Two posts carry a sensor gantry beside a robot's deck. This corner piece ties one post's front face to the deck's side rail and to the end of a cross rail just below it.

Datum: the upright corner line where the rail's outer face meets the post's front face, at the height where the two rails touch. Measure x outboard, y forward, z up.

- Post: 25.4 mm wide, upright slot at x 12.7, for M6 slot nuts.
- Side rail: level slot at y 12.7, z 12.7, same nuts.
- Cross rail: M6 thread in its end at y 12.7, z -12.7.
- Behind the post: a second, shorter angle ties the post's back face to the same side rail at z 12.7, through round 6.6 mm holes.

The gantry's top bar, cut to length separately, sets how far apart the posts stand. A 200 N push on the gantry, either way, loads the post's face with up to 900 N at z 12.7 and 800 N the opposite way at z -12.7. Used indoors and in dry yards. Both sides together need 40 a year.

Two faces at a right angle, each with two screws: that is a short length of aluminium angle, sawn, drilled and slotted. The legs are 25 mm, so they stay within the post's width, and 4 mm thick. The length of 50.8 mm gives each screw row 25.4 mm.

The leg on the rails has two round 6.6 mm holes, which fix its place. The leg on the post has two level slots, 14 x 7 mm. If the top bar is a little longer than the deck is wide, the post can stand off the rail where the bar puts it and still be clamped flat. A shorter bar can't be taken up, because the rail stops the post, so the bar must never be cut under the deck's width.

The angle behind the post undoes this as drawn: its round hole lets the post move only about half a millimetre. Its leg on the post needs the same 14 x 7 mm slot before the parts are made.

With the screws near mid-slot, the worst push bends the post's leg at its root: 900 N x 8.7 mm over a strip 25.4 mm wide gives about 115 MPa. The alloy yields at about 170, so 4 mm is enough there without being generous. At the slots' outer end it is not: the screws sit 4 mm further out, the lever is 12.7 mm and the stress 169 MPa, with nothing in hand. Keep each post within 2 mm of its rail, where the stress is 142 MPa. The bar may then be up to 4 mm longer than the deck is wide, shared evenly between the sides.

The screw rows are symmetrical about mid-height. Turned over, the same piece serves the other side.

The model, in CadQuery:

```python
"""Portal bracket. The leg on the post is slotted."""

import cadquery as cq

INCH = 25.4
BRACKET_T = 4
BRACKET_LEG = 25


def angle_section(w, h, t):
    return cq.Workplane("XY").polyline([(0, 0), (w, 0), (w, t), (t, t), (t, h), (0, h)]).close()


BRACKET_ROWS, BRACKET_SLOT = (-INCH / 2, INCH / 2), (14, 7)
places = [(INCH / 2, z) for z in BRACKET_ROWS]

BRACKET_SLOTS = cq.Workplane("XZ").pushPoints(places).slot2D(*BRACKET_SLOT).extrude(-BRACKET_T)
bores = cq.Workplane("YZ").pushPoints(places).circle(6.6 / 2).extrude(BRACKET_T)

bracket = (
    angle_section(BRACKET_LEG, BRACKET_LEG, BRACKET_T)
    .extrude(len(BRACKET_ROWS) * INCH / 2, both=True)
    .cut(bores)
    .cut(BRACKET_SLOTS)
)

result = bracket
```
